Design the seat of a folding armchair that carries a 1,100 N sitter, even 40 mm from its front edge, and also ties the legs together with 350 N a side. From the back hinge as datum, the backrest's two lugs, each 36 mm wide, of 21 mm radius and centred 208.5 mm from the middle, turn on 14 mm pins; 16 mm pins carry the seat 284 mm forward and 9 mm down in the front legs, and 91 mm forward and 4 mm down in the rear legs. The leg fittings begin 232.5 mm from the middle, those of the front legs being discs 39 mm across and 4.4 mm thick that the seat should hook over so the legs can't spread sideways, the front edge should lie about 480 mm forward, and 100,000 a year will stand in sun and rain.

A sitter near the front edge overhangs the front pins by 154 mm, which bends the seat there with 169 N·m. PP can carry that only with depth, so the 3.5 mm top stands on two rails a side that reach 30 mm below the hinge line past the front pins. Twelve cross ribs and one lengthwise rib support the top.

It is injection moulded top up, with all ribs along the pull. A slide on each side forms the bores.

At the rear, each pair of rails ends in a fork with 4.6 mm ears for the backrest's lug. The outer walls are thickened to 4.5 mm round the 16 mm pins. Beside each front pin a hood, open below, drops over the leg's disc and ties the legs sideways.

The top is dished, and six slots of 150 × 11 mm let rain through. The rear cross rib ends in a plain edge, 4 mm below the rails. Two hooked fingers on it would answer no need and meet no other piece, but would reach 49 mm below the rails, where they could catch hands and clothes, and their hooks would undercut the mould's pull by 3.5 mm.

The model, in CadQuery:

```python
"""Seat. A dished, slotted shell with two rails a side, which end in the forks for the backrest."""

import math

import cadquery as cq

WALL, RIB = 3.5, 2.2
DRAFT, RIB_DRAFT = 1, 0.6
FAR = 800  # reaches past any piece
PIN_D, PIN_PLAY = 14, 0.3
SEAT_PIN_D = 16
BORE, SEAT_BORE = PIN_D + PIN_PLAY, SEAT_PIN_D + PIN_PLAY
APEX = 577
SPLAY = 25.5
PARTING = 24
SOCKET_Z = -191
SOCKET_R = 12
FLANGE_T = 4.4
TRACK_REST = (13, -180)
HINGE_Y, HINGE_Z = -180, 424
SEAT_HALF, SEAT_FRONT_HALF, SEAT_WIDENS, SEAT_REAR, SEAT_FRONT = 231.5, 243, (345, 385), -16, 478
SEAT_TOP, SEAT_BLEND, SEAT_DISH_R = [(-50, 5), (200, 13), (400, 34), (500, 31)], 800, 2200  # y and z along the middle
SEAT_CORNER_R, SEAT_EDGE_R = 25, 8
FORK_IN, FORK_EAR, FORK_END, FORK_R = 185.5, 4.6, 46, 30
INNER_RAIL, RAIL_RISES, LIP_Z, REAR_WALL_Z = 3, (320, 420), 11, -17
SEAT_RIBS, SEAT_RIB_Z = (120, 172, 224, 266, 304, 345, 368, 390, 425, 440, 458), -29
SEAT_SLOTS, SEAT_SLOT_X, SEAT_SLOT = (76, 244, 412), 105, (150, 11)
REAR_RIB_Y, REAR_RIB_HALF, REAR_RIB_Z, REAR_RIB_T = 36, 173, -34, 3.14  # the rear cross rib, with the thickness of its lower edge
PAD_T, PAD_W = 4.5, 26  # the side walls are thicker round the seat pins
HOOD_R, HOOD_X, HOOD_EDGE = 24.3, 242.3, 6  # the hoods over the flanges of the front legs
FRONT = cq.Location((0, 0, APEX), (1, 0, 0), SPLAY)
REAR = cq.Location((0, 0, APEX), (1, 0, 0), -SPLAY) * cq.Location((0, 0, 0), (0, 0, 1), 180)
AT_HINGE = cq.Vector(0, HINGE_Y, HINGE_Z)
AT_SEAT = cq.Vector(*(FRONT * cq.Location((0, PARTING, SOCKET_Z))).toTuple()[0])
AT_GUIDE = cq.Vector(*(REAR * cq.Location((0, TRACK_REST[0], TRACK_REST[1]))).toTuple()[0])
SEAT_PIVOT = AT_SEAT - AT_HINGE
SIDES = (-1, 1)


def cross_pin(d, y, z, x0=-FAR, x1=FAR):
    """A round bar along x."""
    return cq.Workplane("YZ", origin=(x0, y, z)).circle(d / 2).extrude(x1 - x0)


def blocks(plan, z, height, draft):
    """Blocks that stand on z and narrow by the draft; plan has the middle (x, y) and the size of each."""
    growth = -2 * abs(height) * math.tan(math.radians(draft))
    solid = cq.Workplane("XY")
    for x, y, width, length in plan:
        solid = solid.union(
            cq.Workplane("XY", origin=(x, y, z))
            .rect(width, length)
            .workplane(offset=height)
            .rect(width + growth, length + growth)
            .loft(ruled=True)
        )
    return solid


def rim(part):
    """The edges round the faces that look up."""
    edges = [edge for face in part.faces().vals() if face.normalAt().z > 0.7 for edge in face.Edges()]
    return [edge for edge in edges if edges.count(edge) == 1]


def over_seat(depth=0):
    """All that lies over the seat's top, sunk by depth: a profile swept to both sides about a distant axis."""
    line = [(y, z - depth) for y, z in SEAT_TOP]
    (y0, z0), (y1, z1) = line[0], line[-1]
    side = (
        cq.Sketch()
        .polygon([*line, (y1, z1 + 100), (y0, z0 + 100), line[0]])
        .vertices("not(<X or >X)")
        .fillet(SEAT_BLEND)
    )
    return (
        cq.Workplane("YZ")
        .placeSketch(side)
        .revolve(20, (0, SEAT_DISH_R), (1, SEAT_DISH_R))
        .rotate((0, 0, SEAT_DISH_R), (0, 1, SEAT_DISH_R), -10)
    )


def seat_body(inset):
    """The seat without its forks, from the lowest edge up; with an inset, the room inside."""
    z = -FORK_R - inset
    half = [(SEAT_HALF, SEAT_REAR), (SEAT_HALF, SEAT_WIDENS[0]), (SEAT_FRONT_HALF, SEAT_WIDENS[1]), (SEAT_FRONT_HALF, SEAT_FRONT)]
    points = [(x, y, z) for x, y in half] + [(-x, y, z) for x, y in half[::-1]]
    plan = cq.Face.makeFromWires(cq.Wire.makePolygon(points, close=True))
    plan = plan.fillet2D(SEAT_CORNER_R, [v for v in plan.Vertices() if v.Y > 0])
    outline = plan.outerWire()
    if inset:
        outline = outline.offset2D(-inset)[0]
    body = (
        cq.Workplane("XY", origin=(0, 0, z))
        .add(outline)
        .toPending()
        .extrude(90, taper=RIB_DRAFT)
        .cut(over_seat(inset))
    )
    return body.newObject(rim(body)).fillet(SEAT_EDGE_R - inset)


def under_seat():
    """All that lies under the lower edge of the seat's walls."""
    middle = -FORK_R * math.sqrt(0.5)
    under = (
        cq.Workplane("YZ")
        .moveTo(-FAR, 0)
        .lineTo(-FAR, -FAR)
        .lineTo(FAR, -FAR)
        .lineTo(FAR, LIP_Z)
        .lineTo(RAIL_RISES[1], LIP_Z)
        .lineTo(RAIL_RISES[0], -FORK_R)
        .lineTo(0, -FORK_R)
        .threePointArc((middle, middle), (-FORK_R, 0))
        .close()
        .extrude(FAR, both=True)
    )
    return under.union(blocks([(0, 0, 2 * FORK_IN - 0.3, 2 * REAR_RIB_Y + 20)], REAR_WALL_Z, -50, -RIB_DRAFT))


def seat_slots():
    return (
        cq.Workplane("XY")
        .pushPoints([(side * SEAT_SLOT_X, y) for side in SIDES for y in SEAT_SLOTS])
        .slot2D(*SEAT_SLOT)
        .extrude(60, taper=DRAFT)
    )


def seat_bores():
    bores = cq.Workplane("XY")
    for d, at in ((BORE, AT_HINGE), (SEAT_BORE, AT_GUIDE), (SEAT_BORE, AT_SEAT)):
        bores = bores.union(cross_pin(d, at.y - HINGE_Y, at.z - HINGE_Z, FORK_IN - 2))
    return bores


def arch(x0, x1, radius, width, edge):
    """A round bar along x at the seat pivot, with a block that hangs down from the edge."""
    y, z = SEAT_PIVOT.y, SEAT_PIVOT.z
    block = cq.Workplane("YZ", origin=(x0, y, z + edge - HOOD_R)).rect(width, 2 * HOOD_R).extrude(x1 - x0)
    return cross_pin(2 * radius, y, z, x0, x1).union(block)


def under_hood():
    """The room under the right hood: a slot for the flange, and a way for the socket."""
    width = FLANGE_T + 1.9
    slot = blocks([(SEAT_HALF + 0.2 + width / 2, SEAT_PIVOT.y, width, 3 * HOOD_R)], -FORK_R - 1, 2 * HOOD_R, RIB_DRAFT)
    return slot.intersect(arch(0, HOOD_X + 1, HOOD_R - WALL, 2 * HOOD_R + 2, HOOD_EDGE)).union(
        arch(SEAT_HALF + 2, HOOD_X + 1, SOCKET_R + 1.8, 2 * HOOD_R + 2, HOOD_EDGE)
    )


fork, rail = (FORK_IN + FORK_EAR, SEAT_HALF - FORK_EAR), FORK_IN + FORK_EAR / 2

# the forks, the inner rails and the pads stay
stays = [(side * (rail + 50), FORK_END + WALL - 50, 100, 100) for side in SIDES]
stays += [(side * rail, 0, INNER_RAIL, 2 * FAR) for side in SIDES]
stays += [(side * SEAT_HALF, at.y - HINGE_Y, 2 * PAD_T, PAD_W) for side in SIDES for at in (AT_GUIDE, AT_SEAT)]
ribs = [(0, y, FAR, RIB) for y in SEAT_RIBS] + [(0, 0, RIB, 2 * FAR)]
room = (
    seat_body(WALL)
    .cut(blocks(stays, -FORK_R, 90, -RIB_DRAFT))
    .cut(blocks(ribs, SEAT_RIB_Z, 90, -RIB_DRAFT))
)

rib_outline = (
    cq.Workplane("XZ", origin=(0, REAR_RIB_Y, 0))
    .polyline([(0, REAR_RIB_Z), (REAR_RIB_HALF, REAR_RIB_Z), (REAR_RIB_HALF + 0.5, REAR_WALL_Z), (rail, REAR_WALL_Z), (rail, 40), (0, 40)])
    .close()
    .extrude(5, both=True)
)
rear_rib = (
    blocks([(0, REAR_RIB_Y, FAR, REAR_RIB_T)], REAR_RIB_Z, 120, -RIB_DRAFT)
    .intersect(rib_outline.mirror("YZ", union=True))
    .cut(over_seat(WALL / 2))
)

ears = blocks(
    [(side * x, 0, FORK_EAR, 3 * FORK_R) for side in SIDES for x in (rail, SEAT_HALF - FORK_EAR / 2)],
    -FORK_R, 2 * FORK_R + 1, RIB_DRAFT,
).intersect(cross_pin(2 * FORK_R, 0, 0))

hood_w = HOOD_X - SEAT_HALF + 2.5
hood = (
    blocks([(HOOD_X - hood_w / 2, SEAT_PIVOT.y, hood_w, 2 * HOOD_R + 1)], -FORK_R - 1, 2 * HOOD_R, RIB_DRAFT)
    .intersect(arch(0, FAR, HOOD_R, 3 * HOOD_R, HOOD_EDGE + 2))
    .cut(under_hood())
)

fork_gaps = [(side * sum(fork) / 2, FORK_END - 75, fork[1] - fork[0], 150) for side in SIDES]
seat = (
    seat_body(0)
    .cut(blocks(fork_gaps, -FORK_R, 90, -RIB_DRAFT))
    .union(ears)
    .union(hood.mirror("YZ", union=True))
    .cut(room)
    .cut(under_seat())
    .cut(seat_slots())
    .union(rear_rib)
    .cut(seat_bores().mirror("YZ", union=True))
)

result = seat
```
